This part closes the front of a stepper motor, carries its front bearing and bolts it to a machine. Datum: the mounting face on the shaft's axis, z rearwards.

- Machine: 56 mm square face, pilot 38.1 ±0.025 mm and 1.5 mm high, four 4.5 to 5.0 mm holes on a 47.14 mm square. M4 cap heads, 7 mm across, come from behind.
- Bearing 22 x 7 mm, z = 3.5 to 10.5. Its outer ring slides; touch its front only outside 17.5 mm diameter. A tool must reach the inner ring, 12.5 mm across, from the front.
- Stator: face at z = 10, bore 32 mm. The bearing must run true to the bore within 0.02 mm.
- Rotor from z = 12.
- Coil ends: an octagon 49.5 mm across flats, 34.6 mm inside, 4.7 mm high. A 0.5 mm moulding stub may stand on any flat, close to the stator.
- Four M3 countersunk screws, 47 x 31 mm apart, heads below the face.

Loads: 120 N across the bearing, 45 N forwards. 100,000 a year.

The bearing has to sit true to a bore that it never touches, so I put both fits on one hub. Its end is a 31.98 mm spigot that enters the stator by 1.3 mm, 0.7 mm short of the rotor. Inside is a 22.01 mm seat with its shoulder at z = 3.5. Both are turned in one chucking with the stator face. The cast recess before the shoulder is 17.8 mm wide at its mouth and tapers by 10 degrees, so turning off the 0.4 mm of stock leaves the shoulder's edge at 17.66 mm diameter, outside the 17.5 mm allowed. A mouth of 17.6 mm would leave it at 17.46 mm, 0.04 mm too small.

The pilot and mounting face are turned from the other side, and the holes for screws and bolts are drilled. The rest can stay as cast, and at 100,000 a year a die for A380 pays. The octagonal coil room is 50 mm across flats and 6.5 mm deep, with 2 degrees of draft. That leaves at most 0.25 mm beside the coil ends, less than the stub, so each of the eight flats has a niche 0.7 mm deep.

The flange is 5 mm thick. Behind it the corners are scalloped for the bolt heads. The shaft hole is 8 mm at the face, with three notches out to 11.4 mm for the tool. The screws' countersinks are 6.6 mm wide, which sinks the heads by 0.15 mm.

CAD program (FreeCAD, mm):

```python
"""Front bell."""

import math
import FreeCAD as App
import Part
from FreeCAD import Vector

SIDE = 56
FRONT_L = 10
SCALLOP_AT, SCALLOP_R = 19.7, 4  # room for the mounting bolts and their key
LOBE_CHAMFER, LOBE_R = 2.4, 1
FLANGE_T, FLANGE_R, FLANGE_CHAMFER, FLANGE_BLEND = 5, 4, 0.4, 0.8
MOUNT_PITCH, MOUNT_D, MOUNT_CHAMFER = 47.14, 4.8, 0.2
PILOT_D, PILOT_H, PILOT_CHAMFER = 38.1, 1.5, 0.5
RELIEF_D, RELIEF_DEPTH = 42, 0.2
RECESSES, RECESS_ID, RECESS_OD, RECESS_DEPTH, RECESS_RIB, RECESS_R = 3, 22, 32, 0.9, 3.2, 1
SHAFT_HOLE_D, NOTCH_D, NOTCH_W, NOTCH_R = 8, 11.4, 4.2, 0.8
TIE_X, TIE_Y = 47, 31
TIE_CLEAR_D = 3.4
SINK_D = 6.6
POLES = 8
POLE_STEP = 360 / POLES
BORE_D = 32
ROTOR_AT = FRONT_L + 2  # 0.7 clear of the front hub and 1.2 of the rear one
BEARING_OD = 22
BEARING_W = 7
FRONT_TAPER_L = 1.5
FRONT_SHOULDER = ROTOR_AT - FRONT_TAPER_L
FRONT_BEARING_AT = FRONT_SHOULDER - BEARING_W
OUTER_DRAFT, INNER_DRAFT, FINE_DRAFT = 1, 2, 10  # the last is for low walls
STOCK = 0.4  # on the faces that are turned
POCKET_AT, POCKET_R, ROOT_R = 25, 1.5, 1  # octagonal room for the coil ends
STUB_ROOM_W, STUB_ROOM_DEPTH, STUB_ROOM_H = 8, 0.7, 1.8  # niche in its wall for the stub of an insulator's gate
FRONT_FLOOR = 3.5
SPIGOT_D, SPIGOT_L, SPIGOT_RUN_OUT = BORE_D - 0.02, 1.3, 0.3  # centres the bell in the honed bore
SEAT_D, LEAD_IN = BEARING_OD + 0.01, 0.3  # H6: the outer ring slides
CLEAR_D, FRONT_WALL = 17.8, 2.5  # keeps the shoulder off the bearing's shield; its edge is 17.66 once the stock is turned off
MOUNT_CORE_D = 4  # cast hole that leads the drill
LIP_D = 34.8

ORIGIN, X_AXIS, Z_AXIS = Vector(0, 0, 0), Vector(1, 0, 0), Vector(0, 0, 1)


def tan(degrees):
    return math.tan(math.radians(degrees))


def asin(ratio):
    return math.degrees(math.asin(ratio))


def polar(radius, degrees):
    return radius * math.cos(math.radians(degrees)), radius * math.sin(math.radians(degrees))


def octagon(flat_at):
    return [polar(flat_at / math.cos(math.pi / POLES), (k + 0.5) * POLE_STEP) for k in range(POLES)]


def grid(x_pitch, y_pitch):
    return [(x, y) for x in (-x_pitch / 2, x_pitch / 2) for y in (-y_pitch / 2, y_pitch / 2)]


def arc(centre, radius, start, end):
    """Start, middle and end of an arc between two directions."""
    return [Vector(*centre, 0) + Vector(*polar(radius, a), 0) for a in (start, (start + end) / 2, end)]


def joined(runs):
    """A closed wire through single points and arcs, with straight lines between them."""
    edges = []
    for i, run in enumerate(runs):
        last = runs[i - 1][-1]
        if last.distanceToPoint(run[0]) > 1e-6:
            edges.append(Part.LineSegment(last, run[0]).toShape())
        if len(run) == 3:
            edges.append(Part.Arc(*run).toShape())
    return Part.Wire(edges)


def rounded(corners, inset=0):
    """A polygon of (x, y) or (x, y, radius) corners; inset moves a counterclockwise one inward."""
    points = [Vector(c[0], c[1], 0) for c in corners]
    runs = []
    for i, corner in enumerate(corners):
        p = points[i]
        a = (p - points[i - 1]).normalize()
        b = (points[(i + 1) % len(points)] - p).normalize()
        turn = a.cross(b).z
        p = p + Vector(-a.y - b.y, a.x + b.x, 0) * (inset / (1 + a.dot(b)))
        if len(corner) == 2:
            runs.append([p])
            continue
        r = corner[2] - math.copysign(inset, turn)
        t = r * abs(turn) / (1 + a.dot(b))
        middle = p + (b - a).normalize() * (math.hypot(r, t) - r)
        runs.append([p - a * t, middle, p + b * t])
    return joined(runs)


def rectangle(x0, x1, y0, y1, r):
    return [(x0, y0, r), (x1, y0, r), (x1, y1, r), (x0, y1, r)]


def drafted(outline, start, length, angle):
    """A solid on an outline, a function of its inset, that narrows along its length."""
    base = outline(0).translated(Vector(0, 0, start))
    end = outline(abs(length) * tan(angle)).translated(Vector(0, 0, start + length))
    return Part.makeLoft([base, end], True, True)


def edges_at(shape, z):
    return [e for e in shape.Edges if abs(e.CenterOfMass.z - z) < 0.01]


def body_outline(inset=0):
    """The scalloped square that the stack and both bells share."""
    side, tip = SIDE / 2, SIDE / 2 - LOBE_CHAMFER
    flank = SCALLOP_AT - LOBE_CHAMFER
    corners = [(side, flank, LOBE_R), (tip, SCALLOP_AT, LOBE_R), (SCALLOP_AT, SCALLOP_AT, SCALLOP_R),
               (SCALLOP_AT, tip, LOBE_R), (flank, side, LOBE_R)]
    outline = []
    for _ in range(4):
        outline += corners
        corners = [(-y, x, r) for x, y, r in corners]
    return rounded(outline, inset)


def drafted_body(start, length):
    """The scalloped body of a bell, narrowing toward the rear."""
    return drafted(body_outline, start, length, OUTER_DRAFT)


def turned(points):
    """A half section (radius, z), revolved about z."""
    section = Part.Face(rounded(points).rotated(ORIGIN, X_AXIS, 90))
    return section.revolve(ORIGIN, Z_AXIS, 360)


def hub(floor, end):
    """A bell's hub as cast, from the pocket's floor to its free end, with a fillet at the root."""
    way = math.copysign(1, end - floor)
    top = SPIGOT_D / 2 + STOCK
    root = top + abs(end - floor) * tan(OUTER_DRAFT + 0.5)
    return turned([(0, floor - way), (root + 2 * ROOT_R, floor - way), (root + 2 * ROOT_R, floor), (root, floor, ROOT_R), (top, end), (0, end)])


def seat_core(mouth, shoulder, floor):
    """The front bearing pocket as cast: it leaves stock on the seat and on the shoulder."""
    way = math.copysign(1, mouth - shoulder)
    wide = SEAT_D / 2 - STOCK + 0.1
    narrow = wide - abs(mouth - shoulder) * tan(INNER_DRAFT)
    step = shoulder + way * STOCK
    corner = (CLEAR_D / 2 - abs(step - floor) * tan(FINE_DRAFT), floor, 0.6)
    return turned([(0, mouth), (wide, mouth), (narrow, step), (CLEAR_D / 2, step), corner, (0, floor)])


def hub_cuts(face, way, shoulder):
    """What the lathe takes off a hub: spigot, end face and bearing seat, each with its lead-in."""
    end, run_out, spigot, seat = face + way * SPIGOT_L, face - way * SPIGOT_RUN_OUT, SPIGOT_D / 2, SEAT_D / 2
    return turned([(0, shoulder), (seat, shoulder), (seat, end - way * LEAD_IN), (seat + LEAD_IN, end), (spigot - LEAD_IN, end), (spigot, end - way * LEAD_IN),
                   (spigot, run_out), (spigot + 1, run_out), (spigot + 1, end + way), (0, end + way)])


def stub_room():
    """The niche that keeps a bell off the insulator's gate, on +x; z = 0 is the stack face and +z points into the bell."""
    wall = POCKET_AT + STUB_ROOM_DEPTH
    corners = rectangle(wall - STUB_ROOM_W / 2, wall, -STUB_ROOM_W / 2, STUB_ROOM_W / 2, ROOT_R)
    room = drafted(lambda inset: rounded(corners, inset), -STOCK, STUB_ROOM_H + STOCK, FINE_DRAFT)
    return room.makeFillet(ROOT_R / 2, edges_at(room, STUB_ROOM_H))


def recess_outline(inset=0):
    """The recess on +y, between the ribs at 30 and 150 degrees."""
    inner, outer = RECESS_ID / 2, RECESS_OD / 2
    across = RECESS_RIB / 2 + RECESS_R
    i, o = asin(across / (inner + RECESS_R)), asin(across / (outer - RECESS_R))
    r = RECESS_R - inset
    return joined([
        arc((0, 0), outer - inset, 30 + o, 150 - o),
        arc(polar(outer - RECESS_R, 150 - o), r, 150 - o, 240),
        arc(polar(inner + RECESS_R, 150 - i), r, 240, 330 - i),
        arc((0, 0), inner + inset, 150 - i, 30 + i),
        arc(polar(inner + RECESS_R, 30 + i), r, 210 + i, 300),
        arc(polar(outer - RECESS_R, 30 + o), r, -60, 30 + o),
    ])


def shaft_hole_outline(inset=0):
    """The hole round the shaft, with three notches through which a tool reaches the bearing's inner ring."""
    inset = max(inset, 0.001)  # the draft rounds the corners between hole and notches, from next to nothing
    hole, notch = SHAFT_HOLE_D / 2, NOTCH_D / 2
    c = asin(NOTCH_W / 2 / hole)
    f = asin((NOTCH_W / 2 - NOTCH_R) / (notch - NOTCH_R))
    runs = []
    for k in range(RECESSES):
        a = 90 + k * 360 / RECESSES
        b = a + 360 / RECESSES
        runs += [
            arc((0, 0), notch - inset, a - f, a + f),
            arc(polar(notch - NOTCH_R, a + f), NOTCH_R - inset, a + f, a + 90),
            arc(polar(hole, a + c), inset, a - 90, a + c - 180),
            arc((0, 0), hole - inset, a + c, b - c),
            arc(polar(hole, b - c), inset, b - c + 180, b + 90),
            arc(polar(notch - NOTCH_R, b - f), NOTCH_R - inset, b - 90, b - f),
        ]
    return joined(runs)


def front_bell_casting():
    """Parted at the mounting face, where its origin lies."""
    pilot_r = PILOT_D / 2 + STOCK
    square = rectangle(-SIDE / 2, SIDE / 2, -SIDE / 2, SIDE / 2, FLANGE_R)
    flange = drafted(lambda inset: rounded(square, inset), -STOCK, FLANGE_T + STOCK, OUTER_DRAFT)
    flange = flange.makeFillet(FLANGE_BLEND, edges_at(flange, FLANGE_T))
    casting = flange.fuse(drafted_body(-STOCK, FRONT_L + 2 * STOCK)).removeSplitter()

    # pilot in its relief ring
    casting = casting.cut(turned([(0, -STOCK), (RELIEF_D / 2 + (STOCK + RELIEF_DEPTH) * tan(30), -STOCK), (RELIEF_D / 2, RELIEF_DEPTH), (0, RELIEF_DEPTH)]))
    casting = casting.fuse(turned([(0, -PILOT_H), (pilot_r - 0.15, -PILOT_H), (pilot_r, RELIEF_DEPTH), (0, RELIEF_DEPTH)])).removeSplitter()
    recess = drafted(recess_outline, -PILOT_H, RECESS_DEPTH, FINE_DRAFT)
    casting = casting.cut([recess.rotated(ORIGIN, Z_AXIS, k * 360 / RECESSES) for k in range(RECESSES)])

    # room for the coil ends, hub and bearing pocket
    corners = [(x, y, POCKET_R) for x, y in octagon(POCKET_AT)]
    pocket = drafted(lambda inset: rounded(corners, inset), FRONT_L + STOCK, FRONT_FLOOR - FRONT_L - STOCK, INNER_DRAFT)
    casting = casting.cut(pocket.makeFillet(ROOT_R, edges_at(pocket, FRONT_FLOOR)))
    room = stub_room().rotated(ORIGIN, X_AXIS, 180).translated(Vector(0, 0, FRONT_L))
    casting = casting.cut([room.rotated(ORIGIN, Z_AXIS, k * POLE_STEP) for k in range(POLES)])  # the front insulator fits the stack eight ways
    casting = casting.fuse(hub(FRONT_FLOOR, FRONT_L + SPIGOT_L + STOCK)).removeSplitter()
    casting = casting.cut(seat_core(FRONT_L + SPIGOT_L + STOCK, FRONT_BEARING_AT, FRONT_WALL - PILOT_H))

    casting = casting.cut(drafted(shaft_hole_outline, -PILOT_H, FRONT_WALL, 2 * INNER_DRAFT))
    core_l = FLANGE_T + STOCK
    core_r = MOUNT_CORE_D / 2
    return casting.cut([Part.makeCone(core_r, core_r - core_l * tan(2 * INNER_DRAFT), core_l, Vector(x, y, -STOCK)) for x, y in grid(MOUNT_PITCH, MOUNT_PITCH)])


def countersunk(x, y, radius, sink_radius, depth):
    """A hole up from the mounting face, with a 90 degree countersink."""
    at = Vector(x, y, 0)
    return Part.makeCylinder(radius, depth, at).fuse(Part.makeCone(sink_radius, 0, sink_radius, at))


bell = front_bell_casting()
bell = bell.cut(turned([(PILOT_D / 2 - PILOT_CHAMFER, -PILOT_H), (PILOT_D / 2, PILOT_CHAMFER - PILOT_H), (PILOT_D / 2, 0), (SIDE, 0), (SIDE, -PILOT_H)]))
rim = [e for e in edges_at(bell, 0) if max(abs(e.CenterOfMass.x), abs(e.CenterOfMass.y)) > SIDE / 2 - FLANGE_R]
bell = bell.makeChamfer(FLANGE_CHAMFER, rim)
bell = bell.cut(turned([(LIP_D / 2, FRONT_L), (SIDE, FRONT_L), (SIDE, FRONT_L + 1), (LIP_D / 2, FRONT_L + 1)]))
bell = bell.cut(hub_cuts(FRONT_L, 1, FRONT_BEARING_AT))
bell = bell.cut([countersunk(x, y, MOUNT_D / 2, MOUNT_D / 2 + MOUNT_CHAMFER, FLANGE_T + 1) for x, y in grid(MOUNT_PITCH, MOUNT_PITCH)])
bell = bell.cut([countersunk(x, y, TIE_CLEAR_D / 2, SINK_D / 2, FRONT_L + 1) for x, y in grid(TIE_X, TIE_Y)])

result = bell.removeSplitter()
Part.show(result)
```
